A locking lever on a drone's arm ends in a sprung hook. Something on the arm tube must hold that hook, so that a branch or a boot can't flick the lever open. Allow for a 100 N snag. This is the left-hand version, 4,000 a year.

All positions are from the axis of the screw in the lever's handle, lever shut; x runs outward along the arm, y toward the tube.

- Hook: a flexible tongue along y, with its outer face at x = 56 and 18 mm high (z = -9 to 9). Its barb reaches x = 58, with the holding face at y = 7 and the tip at y = 11. It arrives moving in +y and can bend toward -x.
- Tube: carbon, 50 mm diameter. Its axis lies at y = 37 and passes z = 6.6 at x = 0, rising 11° along x.

The tube is highly stressed here and must stay whole: no holes. Lever and tube positions vary by some tenths from one arm to the next.

With no holes allowed, the keeper is bonded. That also solves the scatter: it is glued on with the lever shut, so each one is set to its own hook.

The foot is a saddle cut to the leaning tube, 26 mm long and 8 mm high. A 100 N snag over those 208 mm² loads the bond with 0.5 MPa on average.

From the foot a 3 mm arm reaches past the barb and ends in a lip. The lip's holding face is at y = 6.7, which gives the hook 0.3 mm of play, and it overlaps the barb by 1.7 mm. Its front slopes, so the arriving hook is pushed aside and snaps in. The recess behind it ends 0.4 mm beyond the hook's tip.

Pull and bending in the arm come to about 30 MPa at 100 N, on its inner face. In an arm of 2.5 mm they would come to 40 MPa. Sharp corners at that face's ends, at the foot and under the lip, would raise this two- to threefold, to 80 to 120 MPa, and moist glass-filled PA6 breaks at about 100 MPa, so the keeper might crack at the very snag it is meant for. The corner at the foot therefore has a radius of 1 mm. The one under the lip has only 0.5 mm, which clears the pulled barb by 0.1 mm. So small a radius still about doubles the stress, which would leave the thinner arm with some 80 MPa. At 3 mm the peak is some 60 MPa, which the material carries. The profile is the same through its height apart from draft and the saddle. The saddle faces +z and the drafted sides face -z, so it moulds easily, in two halves without slides.

The model, in CadQuery:

```python
"""Catch keeper A."""

import cadquery as cq

DIHEDRAL = 11
TUBE_D = 50
TUBE_Y = -10
TUBE_Z = -8
LATCH_Z = 20
LATCH_Y = -52
LINK_X = 70
LINK_L = 52
GRIP_AT = (56, 5)
GRIP_H = 18
CATCH_X = 56
CATCH_Y = 7
CATCH_BARB = 2
CATCH_PLAY = 0.3

GRIP_SEAT = cq.Vector(LINK_X + LINK_L + GRIP_AT[0], LATCH_Y + GRIP_AT[1], LATCH_Z)
KEEPER_H, KEEPER_XS, KEEPER_FACE, KEEPER_LIP = 8, (46, 72), CATCH_Y + 4.4, (CATCH_X + CATCH_BARB + 0.6, CATCH_Y - CATCH_PLAY - 3.5)


def tube_by_grip():
    """The arm tube on the grip's axes."""
    return (
        cq.Workplane("YZ")
        .circle(TUBE_D / 2)
        .extrude(400)
        .rotate((0, 0, 0), (0, 1, 0), -DIHEDRAL)
        .translate(cq.Vector(0, TUBE_Y, TUBE_Z) - GRIP_SEAT)
    )


def make_catch_keeper_a():
    """A saddle with a lip for the catch's hook, on the grip's axes. It is bonded to the tube with the latch shut"""
    (x0, x1), face, (far, tip), near, under = KEEPER_XS, KEEPER_FACE, KEEPER_LIP, CATCH_X + CATCH_PLAY, CATCH_Y - CATCH_PLAY
    corners = [
        (x0, 30),
        (x0, face),
        (far, face),
        (far, under),
        (near, under),
        (near, under - 1),
        (far, tip),
        (far + 3, tip),
        (far + 3, face + 1.5),
        (x1, face + 2),
        (x1, 30),
        (x0, 30),
    ]
    profile = cq.Sketch().polygon(corners)
    # A snag pulls at the arm's two inner corners, so they are rounded
    for u, v, radius in [(far, face, 1), (far, under, 0.5), (far + 3, face + 1.5, 1.5)]:
        profile = profile.reset().vertices(cq.selectors.NearestToPointSelector((u, v, 0))).fillet(radius)
    return (
        cq.Workplane("XY", origin=(0, 0, GRIP_H / 2))
        .placeSketch(profile.reset())
        .extrude(-KEEPER_H, taper=0.6)
        .cut(tube_by_grip())
    )


result = make_catch_keeper_a()
```
